Design the upper half of a tilting camera housing under a drone's nose; a lower half, with end walls whose inner faces are at x ±8.35, closes it in the plane of the tilt axis. That axis is the datum, x along it, y forward. The camera is a block of 8 × 8 mm, y -1 to 3, with a 6 mm lens barrel out to y 8.9 and a flat ribbon leaving to the rear. Cradles with 4.2 mm bores stand from x 10.75 to 12.15 on both sides. Between housing and cradle sits an O-ring of 4 × 1.5 mm, to be squeezed by about a sixth for friction. The body has stop faces at x 13.2 to 14.6, out to a radius of 5.3 mm: one level, behind the axis, one rising forward at 30°. The housing must travel from level to 60° down between them. Behind the axis there are 8.1 mm of room. It is set by hand.

A drum looks the same at every tilt and turns in the least room, so the housing is a half drum of 7.5 mm radius with a snout round the lens. It is moulded in ABS with 1.15 mm walls and glued to its other half. Splitting it on the axis lets the camera drop in and both halves leave their moulds without slides.

The drum ends at x ±9.5. That leaves 1.25 mm for the 1.5 mm ring, a squeeze of 17%. Half trunnions of 4 mm run on through the cradles to x ±14.6.

On each end sits a quarter-ring tab, 5 mm in radius and 1.4 mm thick, from straight up to straight back. Its rear edge lies on the level stop, and its front edge reaches the 30° stop after 60°. Inside, a walled seat holds the sensor block with 0.15 mm of play at each side, front and back. Two tongues reach 1 mm into the lower half and line the halves up along x for gluing. Front to back only the camera block does that, and its play lets the halves slip by 0.3 mm, which is more than the 0.2 mm of play that the trunnions have in their bores. So the halves must be glued in a nest with a 4.05 mm slot for the trunnion at each end.

CAD program (CadQuery, mm):

```python
"""Camera upper."""

import math
import cadquery as cq

WALL = 1
DRAFT, RIB_DRAFT = 1, 0.6
PLAY = 0.1
CAMERA_RADIUS = 7.5
CAMERA_HALF = 9.5
CAMERA_WALL = 1.15
SNOUT_RADIUS, SNOUT_REACH, TRUNNION, TRUNNION_END, TAB_RADIUS, TAB_WIDTH = 4.2, 9.2, 4, 14.6, 5, 1.4
SENSOR_BLOCK, SENSOR_FROM, SENSOR_TO, OPTIC = 8, -1, 3, 6


def polar(radius, angle):
    return radius * math.cos(math.radians(angle)), radius * math.sin(math.radians(angle))


def drafted(x0, x1, y0, y1, start, end, angle=DRAFT):
    """The rectangle, laid at height start and drawn to height end; it narrows on the way."""
    body = (
        cq.Workplane("XY")
        .center((x0 + x1) / 2, (y0 + y1) / 2)
        .rect(abs(x1 - x0), abs(y1 - y0))
        .extrude(abs(end - start), taper=angle)
    )
    if end < start:
        body = body.mirror("XY")
    return body.translate((0, 0, start))


def along_y(diameter, y1):
    return cq.Workplane("XZ").circle(diameter / 2).extrude(-y1)


def camera_drum(inset=0):
    """The upper half of the drum; with an inset, the room in it."""
    return (
        cq.Workplane("YZ")
        .circle(CAMERA_RADIUS - inset)
        .extrude(CAMERA_HALF + 1, both=True)
        .intersect(drafted(inset - CAMERA_HALF, CAMERA_HALF - inset, -10, 10, 0, CAMERA_RADIUS + 1))
    )


def camera_half():
    """What both halves of the camera have, as the upper one lies."""
    block = SENSOR_BLOCK / 2 + 0.15
    seat = (
        drafted(-block - 1.1, block + 1.1, SENSOR_FROM - 1.25, SENSOR_TO + 1.25, CAMERA_RADIUS, 0, RIB_DRAFT)
        .cut(drafted(-block, block, SENSOR_FROM - 0.15, SENSOR_TO + 0.15, 0, CAMERA_RADIUS, RIB_DRAFT))
        .intersect(camera_drum(WALL / 2))
    )
    trunnions = cq.Workplane("YZ").circle(TRUNNION / 2).extrude(TRUNNION_END, both=True)
    upper = cq.Workplane("XY").box(40, 40, 20, centered=(True, True, False))
    ribbon = cq.Workplane("XY").box(6.4, CAMERA_RADIUS + 1, 1.5, centered=False).translate((-3.2, -CAMERA_RADIUS - 1, -1))
    return (
        camera_drum()
        .union(along_y(2 * SNOUT_RADIUS, SNOUT_REACH))
        .union(trunnions)
        .intersect(upper)
        .cut(camera_drum(CAMERA_WALL))
        .union(seat)
        .cut(along_y(OPTIC + PLAY, SNOUT_REACH + 1))
        .cut(ribbon)  # the ribbon's way out
    )


tongue = CAMERA_HALF - CAMERA_WALL - PLAY / 2
p = camera_half()
for side in (1, -1):
    pad = drafted(side * (tongue - 1.25), side * CAMERA_HALF, -2.6, 2.6, CAMERA_RADIUS, 0)
    p = p.union(pad.intersect(camera_drum(WALL / 2)))

inner = TRUNNION / 2 - 0.5
tab = (
    cq.Workplane("YZ")
    .workplane(offset=TRUNNION_END - TAB_WIDTH)
    .moveTo(0, inner)
    .lineTo(0, TAB_RADIUS)
    .threePointArc(polar(TAB_RADIUS, 135), (-TAB_RADIUS, 0))
    .lineTo(-inner, 0)
    .threePointArc(polar(inner, 135), (0, inner))
    .close()
    .extrude(TAB_WIDTH)
)
p = p.union(tab).union(tab.mirror("YZ"))

for side in (1, -1):  # tongues that locate the lower half along x
    p = p.union(drafted(side * (tongue - 1.1), side * tongue, -2.4, 2.4, 0, -1))

result = p
```
